An owner lifts the pool cleaner by a bulb on top, with up to 100 N. This piece is the bulb's lower half: it holds a foam float and ties the handle to the neck.

Heights are from the floor, y along the travel, x = 0 in the middle.

- Two 4.2 mm screws with 8 mm heads go down and toward +y into the neck, 47° from vertical. Their heads sit at y 41.3, z 181.6 and y 54, z 189. The lever can put 200 N into one of them.
- The neck's saddle follows the bulb's underside. From it a key 7 mm square rises round each screw and ends 3 mm below the head.
- A cover closes the top along a seam that dips from z = 198 at y = -41 to 193 near y = -16 and rises to 201 at y = 55. Its screw boss comes down to z = 195 at y = -19.

Keep it under 80 mm wide and 120 mm long. It lives in sun and chlorinated water. Yearly need: 60,000.

The neck screws govern. Each head needs a flat seat square to its screw, so the floor of the bowl rises in two steps, 11 mm wide, with 3 mm of plastic under each head. The holes are 4.5 mm square and leave 50 - 20 = 30 mm² under an 8 mm head: 200/30 = 7 MPa, low for ASA. Notches of 7.2 mm fit over the neck's keys, so the screws pull and the keys take the side load.

The outside is a rounded bulb about 71 mm wide and 107 mm long, which a hand can close round. Walls are 2.4 mm. At y = -19 a hollow pillar rises to meet the cover's boss, and its screw enters from below with the head out of sight.

ASA is chosen for the sun. The piece is injection moulded and parted at the rim. The square holes let the mould's halves shut off on upright faces, which saves slides for the sloping screws.

The part in CadQuery (millimetres):

```python
"""Handle bowl.

The origin is where the axis of the cleaner's suction tube meets the floor, and Z is up.
s runs up this tube, which leans toward +y, and v rises square to it, toward the handle.
"""

import math
import cadquery as cq

LEAN = 47  # of the tube, from the floor
WALL = 2.4
DRAFT, PIN_DRAFT = 1, 0.6
UP_TUBE = cq.Vector(0, math.cos(math.radians(LEAN)), math.sin(math.radians(LEAN)))
OFF_TUBE = cq.Vector(0, -UP_TUBE.z, UP_TUBE.y)
SIDE = cq.Plane(origin=(0, 0, 0), xDir=UP_TUBE, normal=(1, 0, 0))  # for outlines in (s, v)
SLOPE = math.tan(math.radians(DRAFT))
CLEAR_D = 3.3
HEAD_ROOM_D = 6.4
PILLAR_D = 10
LOCATING_PLAY = 0.2
DECK = [(112, 175), (117.5, 164), (122, 155), (130, 143), (145, 128), (160, 115.5), (173.5, 106), (184.5, 97),
        (190.5, 89), (195.3, 79), (202.3, 57), (206, 32)]  # seam under the cover
BULB = [(-41.5, 4, 195, 200.6, 198.3), (-38, 14, 188, 204.5, 197.2), (-30, 24, 180.5, 208.5, 194.9),
        (-16, 31.5, 174, 212, 192.6), (2, 35.3, 171.5, 214, 193),
        (16, 34.8, 171, 214, 194.5), (30, 31.5, 172.5, 212, 196.9), (45, 25.5, 177.5, 208.5, 199.9),
        (56, 19.5, 185, 206.5, 201), (65, 14, 192.5, 204.5, 200)]
HANDLE_SCREW_Y = -19
HANDLE_SEAT_Z = 195
NECK_SCREWS = [(161, 93.6), (175, 89.4)]  # s, v of the heads
NECK_CLEAR_D = 4.5
NECK_SEAT, NECK_SEAT_T, NECK_KEY = 11, 3, 7  # the bowl's seats for them, and the neck's keys under these


def eased(rows, count, over):
    """Rows at even steps on curves through the given ones that never overshoot; over: the columns that measure a step."""
    steps = [math.dist([a[i] for i in over], [b[i] for i in over]) for a, b in zip(rows, rows[1:])]
    rates = [[(v - u) / h for u, v in zip(a, b)] for a, b, h in zip(rows, rows[1:], steps)]
    slopes = [rates[0], *([2 * p * q / (p + q) if p * q > 0 else 0 for p, q in zip(a, b)] for a, b in zip(rates, rates[1:])), rates[-1]]
    out = []
    for i in range(count):
        s, k = i * sum(steps) / (count - 1), 0
        while k < len(steps) - 1 and s > steps[k]:
            s, k = s - steps[k], k + 1
        t, h = s / steps[k], steps[k]
        out.append([(1 + 2 * t) * (1 - t) ** 2 * a + t * (1 - t) ** 2 * h * p + t * t * (3 - 2 * t) * b + t * t * (t - 1) * h * q
                    for a, b, p, q in zip(rows[k], rows[k + 1], slopes[k], slopes[k + 1])])
    return out


def bow(point, fullness, count, way):
    """Half a superellipse as one spline. point(across, up) places its unit form; it leaves along way and comes back against it."""
    turns = [k * math.pi / 600 for k in range(601)]
    fine = [point(math.copysign(abs(math.cos(t)) ** (2 / fullness), math.cos(t)), round(math.sin(t), 12) ** (2 / fullness)) for t in turns]
    run = [0]
    for a, b in zip(fine, fine[1:]):
        run.append(run[-1] + (b - a).Length)
    points = [fine[0]]
    for k in range(1, count):
        s = run[-1] * k / count
        i = sum(r <= s for r in run) - 1
        points.append(fine[i] + (fine[i + 1] - fine[i]) * ((s - run[i]) / (run[i + 1] - run[i])))
    points.append(fine[-1])
    step = way * (run[-1] / count)
    return cq.Edge.makeSpline(points, [step, -step], parameters=list(range(count + 1)), scale=False)


def peg(d, z, length, draft=DRAFT):
    """A round boss or core pin on the handle screw's axis, d across at its start, that narrows upward."""
    return cq.Solid.makeCone(d / 2, d / 2 - length * math.tan(math.radians(draft)), length,
                             cq.Vector(0, HANDLE_SCREW_Y, z), cq.Vector(0, 0, 1))


def under_deck():
    """All that lies under the seam between bowl and cover."""
    return (cq.Workplane(SIDE)
            .spline(DECK)
            .lineTo(DECK[-1][0], -70)
            .lineTo(0, -70)
            .lineTo(0, DECK[0][1])
            .close()
            .extrude(120, both=True))


def bulb_loft(rows):
    """A body along y through rows like those of BULB. Its flat ends have draft: it opens upward."""
    def section(y, half, low, high, mid):
        rise = cq.Vector(0, SLOPE * (y - middle) / (rows[-1][0] - middle), 1)
        return cq.Wire.assembleEdges([
            bow(lambda x, up: cq.Vector(x * half, y, mid) + rise * (up * (high - mid)), 2.2, 12, rise),
            bow(lambda x, up: cq.Vector(-x * half, y, mid) + rise * (up * (low - mid)), 2.3, 12, -rise)])
    middle = (rows[0][0] + rows[-1][0]) / 2
    return cq.Workplane(obj=cq.Solid.makeLoft([section(*row) for row in eased(rows, 18, over=(0, 1))]))


def bulb_room(wall):
    """The bulb's rows, wall further in."""
    shares = [(1, 0.3, 0.2, 0.2), (0.8, 0.6, 0.6, 0.6), (0.5, 0.9, 0.9, 1), *[(0, 1, 1, 1)] * 4,
              (0, 1.1, 1.15, 1), (0, 1.15, 1.25, 1), (-1, 0.6, 0.6, 0.8)]
    return [(y + wall * a, half - wall * b, low + wall * c, high - wall * d, mid)
            for (y, half, low, high, mid), (a, b, c, d) in zip(BULB, shares)]


def neck_seat(s, v):
    """A workplane on the seat of a neck screw, facing down into the neck, with its y up the tube."""
    return cq.Workplane(cq.Plane(origin=UP_TUBE * s + OFF_TUBE * v, xDir=(-1, 0, 0), normal=-OFF_TUBE))


def neck_key(s, v, play=0.0):
    """On the neck's saddle, round a screw: square behind, and upright in front. With play, its notch in the bowl"""
    wide, high = NECK_KEY + play, 5
    front = high * math.tan(math.radians(LEAN + DRAFT))
    return (neck_seat(s, v)
            .workplane(offset=NECK_SEAT_T)
            .rect(wide, wide)
            .workplane(offset=high)
            .center(0, (high * SLOPE - front) / 2)
            .rect(wide + 2 * high * SLOPE, wide + high * SLOPE + front)
            .loft(ruled=True))


def neck_hole(s, v):
    """Square hole through the bowl's seat, which the screw's head covers all round"""
    return neck_seat(s, v).rect(NECK_CLEAR_D, NECK_CLEAR_D).extrude(NECK_SEAT_T)


half, ((s0, v0), (s1, v1)) = NECK_SEAT / 2, NECK_SCREWS

# two steps, the seats of the screws that hold it to the neck
reach = (UP_TUBE * (s1 + half) + OFF_TUBE * v1).y + 2
steps = (
    cq.Workplane(SIDE)
    .polyline([(s0 - 20, v0), (s0 + half, v0), (s1 - half, v1), (s1 + 20, v1), (s1 + 20, v1 - 20), (s0 - 20, v1 - 20)])
    .close()
    .extrude(120, both=True)
    .intersect(cq.Workplane("XY", origin=(0, reach / 2, 170)).rect(NECK_SEAT + 0.8, reach).extrude(30, taper=DRAFT))
    .intersect(bulb_loft(bulb_room(WALL / 2)))
)
room = (
    bulb_loft(bulb_room(WALL))
    .cut(peg(PILLAR_D + 1, 170, HANDLE_SEAT_Z - 170))  # for the cover's screw
    .cut(steps)
)

bowl = (
    bulb_loft(BULB)
    .cut(room)
    .intersect(under_deck().union(cq.Workplane(obj=peg(PILLAR_D + 2, 185, 12))))
)
for s, v in NECK_SCREWS:
    bowl = bowl.cut(neck_key(s, v, LOCATING_PLAY)).cut(neck_hole(s, v))
bowl = (
    bowl
    .cut(peg(HEAD_ROOM_D + 0.6, 170, HANDLE_SEAT_Z - WALL - 170))
    .cut(peg(CLEAR_D, HANDLE_SEAT_Z - 4, 5, PIN_DRAFT))
)

result = bowl
```
